The ram joins a motor's lead screw to the plate that moves 96 pipetting pistons. In mm from the screw's axis, y rearward, z up from the piston plate, at stroke zero. Stroke: 29 up, 15 down.
- Piston plate: 110 x 76 x 10, with upright M4 screws and 9 mm washers at x ±36, y 0. It slides in from the front and needs 0.7 of adjustment each way.
- Nut: body 16 in diameter, 20 long; flange 32 across, 5 thick, M3 screws on a 17 square. The screw hangs down to z 31.
- Guide block: face at y 34, M3 threads at x ±12.5, z 18.6 and 43.6.
- Bridge overhead at z 102.1 must stop the upstroke.
- A sensor, 8 across, faces x 55 from the side at y 27, z 25. It must see metal at every stroke above zero, none below.
- Ejecting tips takes 610 N downward.
- 200 a year.

Nut, guide, piston plate, stop and sensor all need faces in fixed places on one moving body, so I mill it from a single block of aluminium 6061-T6 and anodise it.

A stem of 44 x 52 mm carries the nut at z 63. There, at the bottom of the stroke, 68 - 46 = 22 mm of the nut is still on the screw. The 16.5 mm bore runs right through, because at full upstroke the screw's end comes within 2 mm of the piston plate.

The 610 N goes straight down from the nut into a flat foot 10 mm thick. Two 5.5 mm slots, open to the front, let the plate's screws slide in and leave 0.75 mm each way for centring the pistons.

The stem's rear wall rises to 102.1 - 29 = 73.1 mm and meets the bridge before the nut's flange can.

A vane reaches out to x 55 and ends at z 25. Above zero it covers the sensor, and near full stroke the piston plate's edge takes over.

The part in CadQuery (millimetres):

```python
"""Ram."""

import cadquery as cq

PITCH = {3: 0.5, 4: 0.7, 5: 0.8, 6: 1, 8: 1.25}
CLEARANCE = {3: 3.4, 4: 4.5, 5: 5.5, 6: 6.6}
COUNTERBORE = {3: 6.5, 4: 7.8, 5: 9.5, 6: 11}
HEAD_Y = -63
BLOCK_Z = 237
BLOCK_H = 53
SEAL_PLATE_H = 16
SEAL_Z = BLOCK_Z + BLOCK_H
FLOOR_Z = SEAL_Z + SEAL_PLATE_H
ASPIRATE, BLOW_OUT, EJECT = 29, 2, 13  # 29 mm of a 3 mm rod are 205 microlitres
SLAT_Z = FLOOR_Z + BLOW_OUT + EJECT
SLAT_T = 1.9
PISTON_PLATE, PISTON_PLATE_Z = (110, 76, 10), SLAT_Z + SLAT_T
ARM_TOP = 435
RAM_Z, RAM_H, RAM_FOOT, RAM_Y = PISTON_PLATE_Z + PISTON_PLATE[2], 63, 10, (-81, -29)
RAM_SCREW_X, RAM_SLOT, RAM_VANE = 36, 5.5, 25
PUMP_BLOCK_Z = 364

PUMP_BLOCK_HOLES = (25, 25)
PUMP_BLOCK_GRIP = 16.5
PUMP_NUT_BODY, PUMP_NUT_HOLES = 16, 17
PUMP_NUT_THREAD = 12 - 5 + 2 * PITCH[3]  # screw length less the nut's flange, and two turns


def block(x, y, z):
    return cq.Workplane("XY", origin=(x[0], y[0], z[0])).box(
        x[1] - x[0], y[1] - y[0], z[1] - z[0], centered=False
    )


slotted = True

(front, rear), stem, vane, wall = [y - HEAD_Y for y in RAM_Y], 22, PISTON_PLATE[0] / 2, 20

ram = (
    block((-44, vane), (front, rear), (0, RAM_FOOT))
    .union(block((-stem, stem), (front, rear), (0, RAM_H)))
    .union(block((0, vane), (wall, rear), (0, RAM_VANE)))  # covers the sensor above stroke zero, until the piston plate's edge takes over near full stroke
    .edges("|Z")
    .edges(cq.selectors.NearestToPointSelector((stem, wall, (RAM_FOOT + RAM_VANE) / 2)))
    .fillet(10)
    .union(block((-stem, stem), (wall, rear), (0, ARM_TOP - ASPIRATE - RAM_Z)))  # meets the bridge at full stroke
)

# Bore for the pump nut and its tapped holes
ram = (
    ram.copyWorkplane(cq.Workplane("XY", origin=(0, 0, RAM_H)))
    .pushPoints([(0, 0)])
    .hole(PUMP_NUT_BODY + 0.5, RAM_H)
    .rarray(PUMP_NUT_HOLES, PUMP_NUT_HOLES, 2, 2)
    .hole(3, PUMP_NUT_THREAD)
    .rarray(PUMP_NUT_HOLES, PUMP_NUT_HOLES, 2, 2)
    .hole(3 - PITCH[3], PUMP_NUT_THREAD + 3 * PITCH[3])
)

# Pump block screws, sunk from the front
ram = (
    ram.copyWorkplane(cq.Workplane("XZ", origin=(0, front, PUMP_BLOCK_Z - RAM_Z)))
    .rarray(*PUMP_BLOCK_HOLES, 2, 2)
    .cboreHole(CLEARANCE[3], COUNTERBORE[3], rear - front - PUMP_BLOCK_GRIP)
)

if slotted:  # the head's two screws slide in here, and are tightened with the pistons centred in their seals
    ram = (
        ram.copyWorkplane(cq.Workplane("XY"))
        .pushPoints([(x, front / 2) for x in (-RAM_SCREW_X, RAM_SCREW_X)])
        .slot2D(-front + RAM_SLOT, RAM_SLOT, 90)
        .cutBlind(RAM_FOOT)
    )

result = ram
```
